- Ring that keeps a turnable scale sleeve on a micrometer's fixed tube; it must stay tight itself.
- Datum: the tube's rear shoulder, 11.95 mm across; distances run rearward.
- Behind the shoulder the tube has a relief 1.5 mm long, then an M11 × 0.5 thread.
- The scale sleeve has a 12 mm bore, chamfered to 12.8 mm at its mouth, and 14 mm outside, and ends 0.06 mm ahead of the shoulder.
- A second ring nut starts at 4.5 mm and must not touch this one.
- A thimble with a 14.3 mm bore turns round all of it.
- Load: light end thrust when the sleeve is turned; tightened by hand spanner from the rear.
- Oiled, covered. 3,000 a year.

The nut is 3.5 mm long, which leaves 1 mm to the next one. After the 1.5 mm relief, 2 mm of thread is engaged, four pitches, enough for a light end thrust.

Its outside is 13.5 mm: wide enough that the front face, 13.1 mm across inside its chamfer, overlaps the 12.8 mm mouth of the sleeve's bore by 0.15 mm all round, and 0.4 mm clear of the thimble all round. The flat front face tightens against the tube's shoulder, not on the sleeve, so the sleeve's 0.06 mm of play remains.

Two spanner slots, 1.5 mm wide and 1 mm deep, lie across the rear face, where the tool comes from. Brass turns cleanly from bar and runs well on a fine steel thread. The thread goes right through, so the tap needs no relief.

The part in FreeCAD (millimetres):

```python
"""Sleeve nut. Screwed tight against the fixed tube's shoulder, it leaves the scale sleeve free to turn."""

import FreeCAD as App
import Part
from FreeCAD import Vector

EDGE = 0.2
TAKEUP_D = 11
RING_NUT_D, SLEEVE_NUT_L, SLOT_W, SLOT_DEPTH = 13.5, 3.5, 1.5, 1

nut = Part.makeCylinder(RING_NUT_D / 2, SLEEVE_NUT_L)
bottom_edges = [e for e in nut.Edges if e.CenterOfMass.z < 1e-6]
nut = nut.makeChamfer(EDGE, bottom_edges)
nut = nut.cut(Part.makeCylinder(TAKEUP_D / 2, SLEEVE_NUT_L))

# spanner slots in one face
slots = Part.makeBox(
    2 * RING_NUT_D,
    SLOT_W,
    SLOT_DEPTH,
    Vector(-RING_NUT_D, -SLOT_W / 2, SLEEVE_NUT_L - SLOT_DEPTH),
)

result = nut.cut(slots)
Part.show(result)
```
